This part swings in to hold a diving helmet down on the ring round the diver's neck, against 250 N. Measure from its upright M5 pivot at the underside of the helmet's front lug: x outward, y rearward, z up. The lug is 44 mm tall with a 1 mm washer at each end. The neck ring is centred at (-138, 64); its underside, at z = -1, is flat to radius 130.5 and ramps up 3 mm by radius 136.5. A rear lug, centred at (6, 102), reaches x = 12.5 and z = 44, with a screw head 0.75 mm proud on top. From it a lock swings an upright 10 mm bar across the outside, on a tab 10 mm wide at z = 21.5 to 25.5, ending 25° forward of straight out. Opening is 60°, against a 12 mm wide stop radiating from the pivot. The helmet stands on this part, in sea water. 200 a year.

It must hook under the neck ring and over both lugs, so it is a channel: laser-cut 3 mm brass, bent twice at 3 mm inside radius, then nickel-plated.

The inside height is 46 mm, for the lug and two washers. The web's inner face stands at x = 14, which clears the rear lug by 1.5 mm. The lower flange reaches in to x = -14, up to 6.5 mm under the ring's flat. The upper flange can rest on the rear screw head.

The web starts 6 mm behind the pivot, so its front edge lands flat on the stop at 60°. An 8 mm high notch, 16.2 mm long, lets the lock's tab through at the rear. The pivot hole is countersunk from below, so the helmet stands flat.

At 250 N and 29.5 mm of arm, the remaining 85 mm of web sees about 7400 / (85 × 3² / 6) = 58 MPa with the load spread along it.

The model, in FreeCAD:

```python
"""Left clamp. From the pivot, at the underside of the lower flange."""

from math import cos, radians, tan
import FreeCAD as App
import Part
from FreeCAD import Vector

PLAY = 0.1
RING_DEPTH = 26.5
PIVOT = (138, -64)
LOCK_PIVOT = (144, 38)
CLAMP_T, CLAMP_R, CLAMP_H, CLAMP_X = 3, 3, 52, 152
WEB_FRONT = 6
WEB_OVERLAP = 5.5
NOSE_R = 9
NOTCH_H = 8
PIVOT_HOLE = 5.2
PIVOT_SINK = 9.4
TOP_FLANGE = (129, -45)  # inner edge: x, from y
LOWER_FLANGE = (124, -35)  # reaches under the neck ring
M5_WASHER = (5.3, 10, 1)
CLAMP_GAP = M5_WASHER[2]
CLAMP_L = LOCK_PIVOT[1] + WEB_OVERLAP - PIVOT[1]
TAB_W = 10
TAB_T = 4
LOCK_PAST = 25
TAB_Z = RING_DEPTH - CLAMP_GAP - TAB_T  # the tab hangs under the rear lug
LIFT = CLAMP_GAP + CLAMP_T  # it stands on the lower flanges of the clamps
NOTCH_Z = LIFT + TAB_Z + TAB_T / 2
NOTCH_L = WEB_OVERLAP + (CLAMP_X + CLAMP_T - LOCK_PIVOT[0]) * tan(radians(LOCK_PAST)) + TAB_W / 2 / cos(radians(LOCK_PAST)) + PLAY


def make_flange(x, start):
    """A flange of the left clamp up to its bend, from the pivot."""
    x, start, bend = x - PIVOT[0], start - PIVOT[1], CLAMP_X - CLAMP_R - PIVOT[0]
    points = [(-NOSE_R, -NOSE_R), (NOSE_R, -NOSE_R), (NOSE_R, WEB_FRONT), (bend, WEB_FRONT), (bend, CLAMP_L), (x, CLAMP_L), (x, start), (-NOSE_R, 0)]
    outline = Part.makePolygon([Vector(px, py, 0) for px, py in points + points[:1]])
    plate = Part.Face(outline).extrude(Vector(0, 0, CLAMP_T))
    corners = [Vector(px, py, CLAMP_T / 2) for px, py in (points[0], points[1], (x, CLAMP_L))]
    edges = [
        e for e in plate.Edges
        if any(e.CenterOfMass.distanceToPoint(c) < 1e-3 for c in corners)
    ]
    return plate.makeFillet(4, edges).cut(Part.makeCylinder(PIVOT_HOLE / 2, CLAMP_T))


def make_bar(half_width, z, height, radius):
    """A bar along the web, centred on the pivot in x, with rounded long edges."""
    bar = Part.makeBox(2 * half_width, CLAMP_L - WEB_FRONT, height, Vector(-half_width, WEB_FRONT, z))
    edges = [e for e in bar.Edges if abs(e.tangentAt(e.FirstParameter).y) > 0.9]
    return bar.makeFillet(radius, edges)


web = CLAMP_X - PIVOT[0]
inside = make_bar(web, CLAMP_T, CLAMP_H - 2 * CLAMP_T, CLAMP_R)
clamp = make_bar(web + CLAMP_T, 0, CLAMP_H, CLAMP_R + CLAMP_T).cut(inside)
clamp = clamp.common(
    Part.makeBox(CLAMP_R + CLAMP_T, CLAMP_L, CLAMP_H, Vector(web - CLAMP_R, 0, 0))
)
for z, flange in ((0, LOWER_FLANGE), (CLAMP_H - CLAMP_T, TOP_FLANGE)):
    clamp = clamp.fuse(make_flange(*flange).translated(Vector(0, 0, z)))

# notch for the lock's tab
clamp = clamp.cut(
    Part.makeBox(
        4 * CLAMP_T, 2 * NOTCH_L, NOTCH_H,
        Vector(web - 2 * CLAMP_T, CLAMP_L - NOTCH_L, NOTCH_Z - NOTCH_H / 2),
    )
)
# 90 degree countersink
clamp = clamp.cut(Part.makeCone(PIVOT_SINK / 2, 0, PIVOT_SINK / 2))

result = clamp.removeSplitter()
Part.show(result)
```
